- Keeps the inner rings of two 6203 bearings apart inside a roller that holds up the returning track.
- The bearings' facing sides are 6 mm apart; between them the roller's bore is 34 mm.
- Inner rings: 17 bore, about 24.4 outside. Outer rings and seals turn with the roller and must not be touched.
- A 16.97 mm pin with a 1 mm lead-in is pushed through afterwards, when the ring can no longer be seen or reached.
- Load is small: the upper track run weighs about 7 kg.
- Sealed space, dry.
- The ring stands still; 1,200 a year.

A plain ring would do the spacing, but it would drop to the bottom of the bore and block the pin. This one has a centring band.

It is turned from S235, 6 mm long to fill the gap, with a 24 mm outside and an 18 mm bore, so its faces meet only the inner rings. The band in the middle is 32 mm across and 4 mm wide. In the 34 mm bore it lets the ring sag by 1 mm at most. The upper edge of the ring's bore is then still 8 mm from the axis, while the pin's chamfered nose has a radius of 7.5 mm, so the pin lifts the ring as it enters.

The band stops 1 mm short of each bearing, clear of the turning seals.

The model, in build123d:

```python
"""Carrier ring."""

from build123d import *

CHAMFER = 0.5
B6203 = (17, 40, 12)
SPACER_D = 24
SPACER_WALL = 3
CENTRING_D, CENTRING_W = 32, 10  # the band that keeps a distance tube in line for the pin
CARRIER_W = 30


def outline(points, plane=Plane.XY):
    """A sketch through (x, y) or (x, y, corner radius)."""
    with BuildSketch() as sketch:
        with BuildLine():
            Polyline(*[p[:2] for p in points], close=True)
        make_face()
        for x, y, radius in (p for p in points if len(p) == 3 and p[2]):
            fillet(sketch.vertices().sort_by_distance((x, y, 0))[0], radius)
    face = sketch.face()
    return plane * Sketch([face if face.normal_at().Z > 0 else -face])


def half_section(steps, bore=0.0, edge=CHAMFER):
    """Half the section of a turned piece. steps, and bore if it is stepped: (diameter, from z, to z) in rising order. Both ends are chamfered."""
    low, high = steps[0][1], steps[-1][2]

    def side(rows, way):
        line = [(d / 2, z) for d, *span in rows for z in span]
        if not rows[0][0] or not edge:
            return line
        return [(line[0][0] - way * edge, low), (line[0][0], low + edge), *line[1:-1], (line[-1][0], high - edge), (line[-1][0] - way * edge, high)]

    return outline(side(steps, 1) + side(bore if isinstance(bore, list) else [(bore, low, high)], -1)[::-1], Plane.XZ)


def turned(steps, bore=0.0, edge=CHAMFER):
    with BuildPart() as piece:
        revolve(half_section(steps, bore, edge), Axis.Z)
    return piece.part


length = CARRIER_W - 2 * B6203[2]

band = min(CENTRING_W, length - 2)
start = (length - band) / 2

result = turned([(SPACER_D, 0, start), (CENTRING_D, start, start + band), (SPACER_D, start + band, length)], SPACER_D - 2 * SPACER_WALL)
```
